- Hollow pivot that joins a steered wheel to its gear and bearing; turns ±95°.
- Datum: top of the steering plate below it, heights upward.
- Plate: 50 mm recess, 2.3 deep, four M6 screws on a 38 circle, and a 9 mm wide cable channel leaving to one side.
- A separate seal sleeve, 50 x 55, fills 0 to 13. Bearing, 50 bore, from 13 to 26; its inner ring must be clamped.
- Encoder ring, bore 32, from 33 to 38. Gear cup at 47: bore 20, 3 thick, six M3 on a 26 circle.
- Fixed parts leave 72 mm across up to 33, then 40 up to 37.
- A fixed 12 mm tube comes down the axis to 45, sealed by a 12 x 16 x 3 lip seal. An 8 mm cable goes on through it and twists.
- Kerb blow: 2.4 kN, 117 below datum. 200 a year.

The kingpin clamps the bearing itself. A 57 mm shoulder lies on the inner ring, and the plate's screws pull the sleeve up against the other side. The foot enters the plate by 2 mm and stays 0.3 clear of the recess floor, so the clamping force goes through the ring.

At the plate the kerb makes 2.4 kN × 117 mm = 281 N m, about 3.5 kN on the worst M6 screw. I choose 7075-T6 for its strong threads, 14 mm deep, at less weight than steel.

Above the shoulder the diameter steps to 32 for the encoder and to a 20 mm spigot that centres the gear cup. A 16 mm recess at the top holds the lip seal.

The 13 mm bore clears the tube. Below, it opens to 26 mm over 31 mm, where the cable can twist and turn into the channel through a 9 mm notch. All main seats are round, so it is turned in two chuckings.

The model, in build123d:

```python
"""Kingpin. Its shoulder lies on the bearing, its neck takes the encoder's ring, and its spigot centres the flexspline."""

import math
from build123d import *

FIT = 0.04
SEAT_PRESS = 0.01
PLATE_Z = 205
PLATE_T = 12
CHANNEL_W = 9
KINGPIN_BEARING = (50, 80, 13)
BEARING_SHOULDERS = (57, 72)
BEARING_Z = 230
KINGPIN_Z, KINGPIN_L, KINGPIN_PILOT, KINGPIN_PCD, KINGPIN_BORE, KINGPIN_ROOM, KINGPIN_NOTCH, SHOULDER_T = PLATE_Z + PLATE_T, 47, 2, 38, 13, (26, 31), 6, 4
CLAMP_Z = BEARING_Z + KINGPIN_BEARING[2]
CARRIER_PILOT = 2
CARRIER_FLANGE = (98, 5)
ENCODER_BORE = 32
READER_Z = CLAMP_Z + CARRIER_PILOT + CARRIER_FLANGE[1]
FLEX_BOSS = (20, 32, 3)
FLEX_PCD = 26
GEAR_SCREWS = 6
GEAR_THREAD = 7
GUIDE_SEAL = (12, 16, 3)
PITCH = {3: 0.5, 4: 0.7, 5: 0.8, 6: 1, 8: 1.25}
Z = Vector(0, 0, 1)
DOWN = (Align.CENTER, Align.CENTER, Align.MAX)


def polar(radius, degrees):
    return radius * math.cos(math.radians(degrees)), radius * math.sin(math.radians(degrees))


def at(points, z):
    return [(x, y, z) for x, y in points]


def circle_of(count, diameter, z, start=45):
    return at([polar(diameter / 2, start + 360 * k / count) for k in range(count)], z)


def facing(points, way):
    return [Location(Plane(p, z_dir=way)) for p in points]


def outline(plane, points):
    """A polygon; a third number rounds that corner."""
    with BuildSketch(plane) as sketch:
        Polygon(*(p[:2] for p in points), align=None)
        for x, y, *radius in points:
            if radius:
                fillet(sketch.vertices().sort_by_distance((x, y, 0))[0], radius[0])
    return sketch.sketch


def half_section(*steps):
    """Half the section of a round piece, as (diameter, z); a third number chamfers that corner."""
    spots, points = [Vector(d / 2, z) for d, z, *_ in steps], []
    for k, (here, step) in enumerate(zip(spots, steps)):
        near = spots[k - 1], spots[(k + 1) % len(spots)]
        points += [here + (p - here).normalized() * step[2] for p in near] if len(step) > 2 else [here]
    return outline(Plane.XZ, [(p.X, p.Y) for p in points])


def drill(points, way, diameter, depth):
    """Holes into a face that looks toward way."""
    with Locations(facing(points, way)):
        Cylinder(diameter / 2, depth, align=DOWN, mode=Mode.SUBTRACT)


def tap(points, way, size, depth):
    """Blind threads, drilled three pitches deeper."""
    drill(points, way, size, depth)
    drill(points, way, size - PITCH[size], depth + 3 * PITCH[size])


def block(x, y, z, mode=Mode.ADD):
    """A box between the given limits."""
    with Locations((sum(x) / 2, sum(y) / 2, sum(z) / 2)):
        Box(*(abs(b - a) for a, b in (x, y, z)), mode=mode)


d, shoulder, spigot, (room_d, room_l) = KINGPIN_BEARING[0], BEARING_SHOULDERS[0], FLEX_BOSS[0] - SEAT_PRESS, KINGPIN_ROOM
foot, top = -KINGPIN_PILOT, KINGPIN_L + FLEX_BOSS[2]
seat, clamp, neck = (z - KINGPIN_Z for z in (BEARING_Z, CLAMP_Z, READER_Z))
with BuildPart() as kingpin:
    revolve(half_section((room_d, foot, 1), (d - FIT, foot, 0.5), (d - FIT, seat - 1), (d, seat), (d, clamp), (shoulder, clamp), (shoulder, clamp + SHOULDER_T, 0.5),
                         (ENCODER_BORE + 3, clamp + SHOULDER_T), (ENCODER_BORE + 3, neck), (ENCODER_BORE, neck), (ENCODER_BORE, KINGPIN_L, 0.5), (spigot, KINGPIN_L), (spigot, top, 0.3),
                         (GUIDE_SEAL[1], top, 0.3), (GUIDE_SEAL[1], top - GUIDE_SEAL[2]), (KINGPIN_BORE, top - GUIDE_SEAL[2]), (KINGPIN_BORE, foot + room_l), (room_d, foot + room_l)), Axis.Z)
    block((-CHANNEL_W / 2, CHANNEL_W / 2), (0, d), (foot, foot + KINGPIN_NOTCH), Mode.SUBTRACT)
    tap(circle_of(4, KINGPIN_PCD, foot), -Z, 6, 14)
    tap(circle_of(GEAR_SCREWS, FLEX_PCD, KINGPIN_L, 0), Z, 3, GEAR_THREAD)

result = kingpin.part
```
